Users screw a stand rod into the rear of a hotplate stirrer to hold a probe over the vessel. The housing there is glass-filled PBT. Heights are from the top of the housing's lug.

- The rod is 12 mm across with an M10 foot and a nut above it. It is tightened to 2 N m, many times over the unit's life.
- The nut must not bear on the plastic.
- The lug is 19 mm across at its top. Its bore is 12.96 mm, down to 17 mm deep, with a recess 15.8 mm across and 1.3 mm deep at the mouth. Below the bore the lug is open and wider.
- The part goes in from above.
- Spills and wiping with detergent or 70% ethanol reach it.
- Yearly need: 20,000.

An M10 thread that is tightened again and again would wear out in PBT, so it is cut in a brass insert. C360 turns and taps quickly and does not rust under spills.

The 1.5 mm flange sits in a 1.3 mm recess and so stands 0.2 mm proud. The rod's nut therefore clamps brass against its own thread, and the plastic is not squeezed. The flange also stops the insert from sinking through the open lug as it is heat-set.

At the lower end a 12.6 mm pilot drops into the 12.96 mm bore and lines the insert up before the heat goes on. The 13 mm body gets a diamond knurl, 13.4 mm across its tips, that bites 0.22 mm a side into the bore against turning: 2 N m at 6.5 mm radius is 308 N, spread over about 430 mm², or 0.7 MPa. Softened plastic fills a groove 2 mm wide and 12 mm across, which holds the insert down. An 11 mm countersink leads the rod in.

CAD program (build123d, mm):

```python
"""Rod insert; z = 0 is the top of the flange, 0.2 mm above the top of the lug.

The knurl rises 0.2 mm a side over INSERT_D, and is drawn plain.
"""

from build123d import *

INSERT_D = 13
INSERT_L = 17
ROD_THREAD = 10
INSERT_FLANGE, INSERT_PILOT, INSERT_GROOVE, INSERT_GROOVE_Z, INSERT_MOUTH = (15.5, 1.5), (12.6, 2.5), (12, 2), 8, 11  # across, long

with BuildPart() as insert:
    (flange, flange_t), (pilot, pilot_l), (groove, groove_w), r = INSERT_FLANGE, INSERT_PILOT, INSERT_GROOVE, INSERT_D / 2
    with BuildSketch(Plane.XZ) as half:
        Polygon((0, 0), (0, -INSERT_L), (pilot / 2, -INSERT_L), (pilot / 2, pilot_l - INSERT_L), (r, pilot_l + 0.5 - INSERT_L), (r, -flange_t),
                (flange / 2, -flange_t), (flange / 2, 0), align=None)
        chamfer(half.vertices().sort_by_distance((pilot / 2, -INSERT_L))[0], 0.5)
        with Locations((r, -INSERT_GROOVE_Z)):
            Rectangle(INSERT_D - groove, groove_w, mode=Mode.SUBTRACT)
    revolve(axis=Axis.Z)
    CounterSinkHole(ROD_THREAD / 2, INSERT_MOUTH / 2, counter_sink_angle=90)

result = insert.part
```
